Inside the slotted intake of a rescue buoy's water jet, a motor stands out from its mount like a cantilever. A support is needed between its aft end and the plastic housing, and it must also back the thin bars between the intake slots. Distances run aft from a shoulder on the motor, where the diameter steps from 61 to 60 mm; the motor continues for 25 mm. The housing's bore tapers from 124.0 mm at the shoulder to 123.2 mm at 9 mm. It has 3.5 mm keys at 0 and 180 degrees with crests at 60.1 mm radius, and holes for M3 screws at 90 and 270 degrees, 4.5 mm aft. Part of the jet's 30 litres a second must pass through. Ashore the housing may rest on one side with about 75 N. Sea water; 1,200 a year.

The part has to be true between two diameters and mostly open, so it is a thin spoked wheel. I turn rim and bore of 6061 together, then mill the windows and anodise.

The bore is 60.1 mm, a slip fit that slides up to the motor's shoulder. The chamfers at both ends of the bore are only 0.2 mm, which leaves a flat seat 0.25 mm wide. With 0.5 mm, as on the rim, the bore would open to 61.1 mm at the face, and the 61 mm shoulder would bear only with its corner, inside the chamfer. The outside is 122.8 mm, which leaves 0.2 mm a side where the housing is tightest. The housing can thus be slid on from astern and still be centred.

Four spokes, 7 mm wide and 9 mm thick, join a 3 mm rim to a 67 mm hub. A spoke with a thread in it carries 75 N at 75 / (63 - 7) = 1.3 MPa. The rim is worse off when the load lands midway between two spokes. Taken as a straight beam, 85 mm long and free to tilt at its ends, it sees at most 75 × 85 / 4 / (9 × 3² / 6) = 118 MPa, about half of what 6061-T6 yields at. The windows leave about 6,400 mm² open, and their R6 corners suit a normal cutter.

The spokes lie on the axes because the keyways and the M3 threads need solid metal behind the rim. The radial threads are 7 mm deep and run down the spokes.

CAD program (build123d, mm):

```python
"""Steady ring. Slides onto the motor up to its shoulder, centres the housing on it and backs the intake bars."""

import math
from build123d import *

PITCH = {3: 0.5, 4: 0.7, 5: 0.8, 10: 1.5, 12: 1.5}
THREAD_DEPTH = {3: 7, 4: 7.1, 5: 9.5}
EDGE = 0.5
BORE_EDGE = 0.2  # leaves a flat seat for the motor's shoulder, which is only 0.5 wide
KEY_ANGLES = (0, 180)
KEYWAY_W = 4
KEY_PLAY = 0.5
STEADY_KEY = (60.1, 852, 920)
RING_SCREW_ANGLES = (90, 270)
SLIP = 0.1
MOTOR_D = 60
STEADY_T = 9
STEADY_D, STEADY_RIM, STEADY_HUB_D, STEADY_BORE, SPOKE_W, WINDOW_R = 122.8, 3, 67, MOTOR_D + SLIP, 7, 6
UP = (Align.CENTER, Align.CENTER, Align.MIN)


def tan(angle):
    return math.tan(math.radians(angle))


def polar(radius, angle):
    return radius * math.cos(math.radians(angle)), radius * math.sin(math.radians(angle))


def radial(radius, angle, z):
    """A place on a round face about the z axis, its own z pointing outward."""
    return Rot(0, 0, angle) * Location((radius, 0, z), (0, 90, 0))


def turned(*points):
    """A solid of revolution about z, from (radius, z) corners."""
    with BuildPart() as body:
        with BuildSketch(Plane.XZ):
            Polygon(*points, align=None)
        revolve(axis=Axis.Z)
    return body.part


def tap_drill(size):
    return round(size - PITCH[size], 2)


def drill_depth(size, thread):
    return thread + 1.6 * PITCH[size]


def drill_point(d):
    return d / 2 / tan(59)


def tapped(size):
    """A blind tapped hole, down from z = 0."""
    thread, core = THREAD_DEPTH[size], tap_drill(size)
    deep = drill_depth(size, thread)
    return turned((0, 1), (size / 2, 1), (size / 2, -thread), (core / 2, -thread), (core / 2, -deep), (0, -deep - drill_point(core)))


def keyways(crest):
    with BuildSketch() as slots:
        with Locations(*[polar(crest - KEY_PLAY + KEYWAY_W, a) for a in KEY_ANGLES]):
            SlotCenterToCenter(2 * KEYWAY_W, KEYWAY_W)
    return slots.sketch


def steady_windows():
    with BuildSketch() as windows:
        Circle(STEADY_D / 2 - STEADY_RIM)
        Circle(STEADY_HUB_D / 2, mode=Mode.SUBTRACT)
        Rectangle(STEADY_D, SPOKE_W, mode=Mode.SUBTRACT)
        Rectangle(SPOKE_W, STEADY_D, mode=Mode.SUBTRACT)
        fillet(windows.vertices(), WINDOW_R)
    return windows.sketch


m3, slots = tapped(3), keyways(STEADY_KEY[0])
with BuildPart() as ring:
    Cylinder(STEADY_D / 2, STEADY_T, align=UP)
    chamfer(ring.edges().filter_by(GeomType.CIRCLE), EDGE)
    Hole(STEADY_BORE / 2)
    chamfer(ring.edges().filter_by(GeomType.CIRCLE).sort_by(SortBy.RADIUS)[:2], BORE_EDGE)
    extrude(steady_windows(), amount=STEADY_T, mode=Mode.SUBTRACT)
    extrude(slots, amount=STEADY_T, mode=Mode.SUBTRACT)
    with Locations(*[radial(STEADY_D / 2, a, STEADY_T / 2) for a in RING_SCREW_ANGLES]):
        add(m3, mode=Mode.SUBTRACT)

result = ring.part
```
